The top half of a survey aircraft's fuselage closes over a frame that carries all the main loads, so this cover takes mainly air loads and handling. It meets the lower half 375 mm above the ground, where the body is up to 248 mm wide, and its roof may rise to 560 mm. Lengths run forward from the wing's trailing edge: the stern is at -160 mm (160 mm wide), the nose joint at 1,000 mm (140 mm wide), and cross-frames support it at 335 and 720 mm. People need large openings over the engine's electronics and the tank (-100 to 215 mm), the avionics and camera (352 to 712 mm) and the batteries (728 to 950 mm). Wing tubes of 27 and 18 mm cross at 204 and 278 mm, about 495 and 493 mm high, and a 16 mm fuel neck stands at 320 mm on top. On each side the wing's cables pass at 125 mm, 475 mm high, and a scoop lets in cooling air at 440 mm, 430 mm high; the tank's 3 mm vent hose leaves on the left at 34 mm, 477 mm high. An M3 earthing screw for fuelling sits at 282 mm on top. Hatch clips take M4 screws 91 mm either side of the centre line at -62 mm and 97 mm either side at 640 mm, and cowl clips take M3 screws on both sides at -122 mm, 415 mm high. It works in full sun; 40 a year, and the shop lays up no laminates.

A light cover 1.16 m long, at 40 a year, suits vacuum forming: one simple tool and cheap sheet. I use ABS, 1.4 mm thick as formed, painted white to stay cooler in the sun.

The seam lies at the widest line, and the sides lean inward by at least 1.5 degrees above it, so the shell lifts off its tool. A curved roof, up to 536 mm high, stiffens the thin wall.

The router trims the edge and the three hatch openings. These are up to 177 mm wide, with 20 mm corners that spread stress, and 0.4 mm larger all round than their lids, which lie flush. Between the last two openings only 15 mm of shell remains. That band is weak by itself, but it lies right over the frame at 720 mm and is bonded to it.

The wing tubes get 28 and 19 mm holes, 1 mm of play, because the frame and not this shell must locate them. The fuel neck's hole is 16.25 mm.

The model, in CadQuery:

```python
"""Upper shell."""

import math
import cadquery as cq

GLUE, SEAM = 0.1, 0.075  # a bond line, and half of that between two formed shells
WING_Z, INCIDENCE = 478, 2
MAIN_JOINER, FRONT_JOINER = (205, 10), (278, 5)  # y, z
DUCT_Y = 125  # cable way through the ribs
LOOM_Z = -7
PARTING_Z, BELLY_Z, WALL = 375, 265, 1.4
STERN_Y, NOSE_Y, BODY_SECTIONS = -160, 1000, 40
BODY_ROWS = ((-190, 61, 312, 451, 0.56, 8), (STERN_Y, 80, 300, 466, 0.6, 20), (-120, 100, 285, 484, 0.66, 38), (-70, 115, 271, 500, 0.72, 57), (-24, 120.5, BELLY_Z, 511, 0.77, 65), (0, 122, BELLY_Z, 516, 0.79, 67),
             (100, 124, BELLY_Z, 530, 0.84, 68), (200, 124, BELLY_Z, 535, 0.84, 68), (400, 123, BELLY_Z, 536, 0.8, 68), (600, 122, BELLY_Z, 534, 0.76, 68),
             (830, 113, BELLY_Z, 504, 0.71, 66), (900, 101, 276, 477, 0.68, 50), (NOSE_Y, 70, 304, 433, 0.62, 25), (1030, 57, 316, 418, 0.6, 17))
REAR_HATCH = ((88, 215), (88, 10), (76, -100))  # corners of the right edge
FRONT_HATCH = ((86, 712), (86, 352))
NOSE_HATCH = ((70, 950), (83, 870), (83, 728))  # over the batteries
HATCH_CORNER = 20
HATCH_GAP = 0.4
REAR_CLIP, FRONT_CLIP, COWL_CLIP = (91, -62), (97, 640), (-122, 415)  # x and y; the cowl's, y and z
FILLER_Y, FILLER_NECK, EARTH_Y, SCOOP, VENT = 320, 16, 282, (440, 430), (34, -2)
WING = cq.Location((0, 0, WING_Z), (INCIDENCE, 0, 0))


def tan(degrees):
    return math.tan(math.radians(degrees))


def peg(at, d, run):
    """A round on the axis of a place, reaching equally far both ways."""
    origin, normal = at
    return cq.Solid.makeCylinder(d / 2, 2 * run, origin - normal * run, normal)


def mirrored(at):
    """The mirror image on the left of a place on the right."""
    return tuple(cq.Vector(-v.x, v.y, v.z) for v in at)


def bezier(poles, t):
    while len(poles) > 1:
        poles = [tuple(u + (v - u) * t for u, v in zip(a, b)) for a, b in zip(poles, poles[1:])]
    return poles[0]


def on_curve(poles, axis, value):
    """The point of a curve at which one coordinate has this value."""
    low, high = (0, 1) if poles[0][axis] < poles[-1][axis] else (1, 0)
    for _ in range(40):
        low, high = ((low + high) / 2, high) if bezier(poles, (low + high) / 2)[axis] < value else (low, (low + high) / 2)
    return bezier(poles, low)


def between(rows, at):
    """The row at any station, on curves that pass through the given rows and never overshoot them."""
    rates = [[(v - u) / (b[0] - a[0]) for u, v in zip(a, b)] for a, b in zip(rows, rows[1:])]
    slopes = [rates[0], *([2 * p * q / (p + q) if p * q > 0 else 0 for p, q in zip(a, b)] for a, b in zip(rates, rates[1:])), rates[-1]]
    k = min(max(sum(row[0] <= at for row in rows) - 1, 0), len(rows) - 2)
    step = rows[k + 1][0] - rows[k][0]
    return bezier([rows[k], [v + s * step / 3 for v, s in zip(rows[k], slopes[k])], [v - s * step / 3 for v, s in zip(rows[k + 1], slopes[k + 1])], rows[k + 1]], (at - rows[k][0]) / step)


def stations(start, end, count):
    return [start + (end - start) * k / count for k in range(count + 1)]


def tangent(surface, u, v):
    """The place on a surface, a bond line above it: a point and the normal."""
    here = cq.Vector(*surface(u, v))
    along, aside = cq.Vector(*surface(u + 0.1, v)) - here, cq.Vector(*surface(u, v + 0.1)) - here
    normal = along.cross(aside).normalized()
    return here + normal * GLUE, normal


def quarter(row, top):
    """Poles of the right upper or lower quarter of a section, from its widest line to its crown or belly."""
    _, half, z0, z1, full, flat = row
    x, z = (0, z1) if top else (flat, z0)
    lean, full = tan(1.5), full if top else 0.6
    mid = PARTING_Z
    return [(half, mid), (half - lean * abs(z - mid) * full, mid + (z - mid) * full), (x + (half - x) * full, z), (x, z)]


def inner_row(rows, y, wall):
    row, ahead = between(rows, y), between(rows, y + 0.1)
    half, z0, z1 = (row[k] + sign * wall * math.hypot(1, (ahead[k] - row[k]) / 0.1) for k, sign in ((1, -1), (2, 1), (3, -1)))
    return (y, half, z0, z1, *row[4:])


def ring(row):
    """A closed section across y."""
    right_top, left_top, left_low, right_low = (cq.Edge.makeBezier([cq.Vector(side * x, row[0], z) for x, z in quarter(row, top)])
                                                for side, top in ((1, True), (-1, True), (-1, False), (1, False)))
    belly = cq.Edge.makeLine(left_low.endPoint(), right_low.endPoint())
    return cq.Wire.assembleEdges([right_top, left_top, left_low, belly, right_low])


def fuselage(wall=0):
    """The smooth body along y, or the room inside its wall."""
    sections = [ring(inner_row(BODY_ROWS, y, wall)) for y in stations(BODY_ROWS[0][0], BODY_ROWS[-1][0], BODY_SECTIONS)]
    return cq.Workplane(obj=cq.Solid.makeLoft(sections))


def deck(x, y):
    return x, y, on_curve(quarter(between(BODY_ROWS, y), True), 0, x)[1]


def flank(y, z):
    return on_curve(quarter(between(BODY_ROWS, y), z > PARTING_Z), 1, z)[0], y, z


def on_deck(x, y):
    """On the fuselage's top."""
    return tangent(deck, x, y)


def on_flank(y, z):
    """On the fuselage's right side."""
    return tangent(flank, y, z)


def both(at):
    return [mirrored(at), at]


HATCHES = (REAR_HATCH, FRONT_HATCH, NOSE_HATCH)
HATCH_FLOOR = PARTING_Z + 25
HATCH_ROOM = 160


def upright(corners, grow):
    """All of the fuselage's top that lies within a hatch's outline."""
    points = [*corners[::-1], *((-x, y) for x, y in corners)]
    outline = cq.Wire.makePolygon([cq.Vector(x, y, HATCH_FLOOR) for x, y in points], close=True)
    outline = outline.fillet2D(HATCH_CORNER, outline.Vertices()).offset2D(grow)[0]
    return cq.Solid.extrudeLinear(outline, [], cq.Vector(0, 0, HATCH_ROOM))


def on_both_decks(spots):
    return [at for spot in spots for at in both(on_deck(*spot))]


def through_side(y, z):
    """Where a bore along the span meets the right side."""
    _, y, z = (WING * cq.Location((0, y, z))).toTuple()[0]
    return cq.Vector(*flank(y, z)), cq.Vector(1, 0, 0)


UP = cq.Vector(0, 0, 1)
UPPER_SHELL_HOLES = [((cq.Vector(*deck(0.01, FILLER_Y)), UP), FILLER_NECK + 0.25, 4), ((cq.Vector(*deck(0.01, EARTH_Y)), UP), 3.4, 4),
                     *((at, d, 16) for y, z, d in ((*MAIN_JOINER, 28), (*FRONT_JOINER, 19), (DUCT_Y, LOOM_Z, 20)) for at in both(through_side(y, z))),
                     (mirrored(through_side(*VENT)), 5, 8),
                     *((at, 12, 4) for at in both(on_flank(*SCOOP))),
                     *((at, 4.5, 5) for at in on_both_decks((REAR_CLIP, FRONT_CLIP))),
                     *((at, 3.4, 3) for at in both(on_flank(*COWL_CLIP)))]


def shell_half(z0, z1):
    return cq.Workplane("XY", origin=(-200, STERN_Y, z0)).box(400, NOSE_Y - GLUE - STERN_Y, z1 - z0, centered=False)


upper = fuselage().intersect(shell_half(PARTING_Z + SEAM, 600)).cut(fuselage(WALL))
for corners in HATCHES:
    upper = upper.cut(cq.Workplane(obj=upright(corners, HATCH_GAP)))
for at, d, run in UPPER_SHELL_HOLES:
    upper = upper.cut(cq.Workplane(obj=peg(at, d, run)))

result = upper
```
